- One of three radial supports that hold a propeller's guard ring round a motor's nose, 120° apart.
- Inner end: an aluminium neck, 30 mm across, with a radial M5 hole threaded 9 mm deep.
- Outer end: the ring's inner wall, 114 mm across and concentric with the neck. A countersunk M3 screw comes in through the ring and ends 51.2 mm from the axis.
- The ring is slid on along the axis after the supports are in place.
- A 200 N knock on the ring's rim, along the axis, can fall almost wholly on one support.
- It stands in the propeller's inflow, in sea water. It must be tightened by hand tools.
- 300 a year.

The knock decides the thickness. With 200 N at the outer end, 41.7 mm from the neck, the root carries 8.3 N·m. An 8 mm round bar sees 166 MPa, which cold-drawn 316 stands; it also needs no coating in the sea.

An M5 stud, 8 mm long, is turned on the inner end. The 8 mm shoulder rocks about its edge, 4 mm from the centre, so the stud must pull with 2.1 kN. In its 3.9 mm relief that is 176 MPa. The shoulder bears on a round neck, so a knock test should show whether the aluminium dents.

The shank is 41.7 mm long, which leaves 0.3 mm to the ring's wall at the middle of the end face. But the face is flat and the wall round: at the face's edge, 3.6 mm out, 0.19 mm is left. A gap of 0.15 mm at the middle would leave only 0.04 mm there, which turning tolerances can use up, and then the ring won't slide on. The outer end is tapped M3, 6.8 mm deep, for the screw that reaches 5.5 mm in. A 3 mm cross hole takes a bar for tightening and spares the round shank from flats.

CAD program (CadQuery, mm):

```python
"""Nozzle strut. z runs outward from the neck's surface, 15 mm from the propeller's axis."""

import math
import cadquery as cq

PITCH = {2: 0.4, 3: 0.5, 4: 0.7, 5: 0.8, 6: 1}
BLIND_M3 = 6.8  # depth of thread

NECK_D = 30
STRUT_D = 8
STRUT_M = 5
STRUT_STUD = 8
NOZZLE_LAND = 114
STRUT_L = (NOZZLE_LAND - NECK_D) / 2 - 0.3  # the end is flat and the ring's wall round, so 0.19 is left at the end's edge
RELIEF_D, RELIEF_L = 3.9, 1.3
TOMMY_D, TOMMY_Z = 3, STRUT_L - 14  # for the bar that tightens it


def turned(points, z=0):
    """A piece turned about the z axis, from (diameter, height) points."""
    return (
        cq.Workplane("XZ", origin=(0, 0, z))
        .polyline([(d / 2, h) for d, h in points])
        .close()
        .revolve(360, (0, 0), (0, 1))
    )


def point_of(d):
    """Length of a 118 degree drill point."""
    return d / 2 / math.tan(math.radians(59))


def pilot_depth(m, depth):
    return depth + 2 * PITCH[m]


def tapped(m, depth, z):
    """A blind tapped hole under the given z, with its pilot."""
    core, end = m - PITCH[m], pilot_depth(m, depth)
    return turned([(0, 1), (m, 1), (m, -depth), (core, -depth), (core, -end), (0, -end - point_of(core))], z)


strut = turned([
    (0, -STRUT_STUD),
    (STRUT_M, -STRUT_STUD),
    (STRUT_M, -RELIEF_L),
    (RELIEF_D, -RELIEF_L),
    (RELIEF_D, 0),
    (STRUT_D, 0),
    (STRUT_D, STRUT_L),
    (0, STRUT_L),
])
strut = strut.faces("<Z").edges().chamfer(0.5)
strut = strut.faces(">Z").edges().chamfer(0.4)

strut = strut.cut(tapped(3, BLIND_M3, STRUT_L))

tommy_hole = cq.Workplane("YZ", origin=(0, 0, TOMMY_Z)).circle(TOMMY_D / 2).extrude(STRUT_D, both=True)
result = strut.cut(tommy_hole)
```
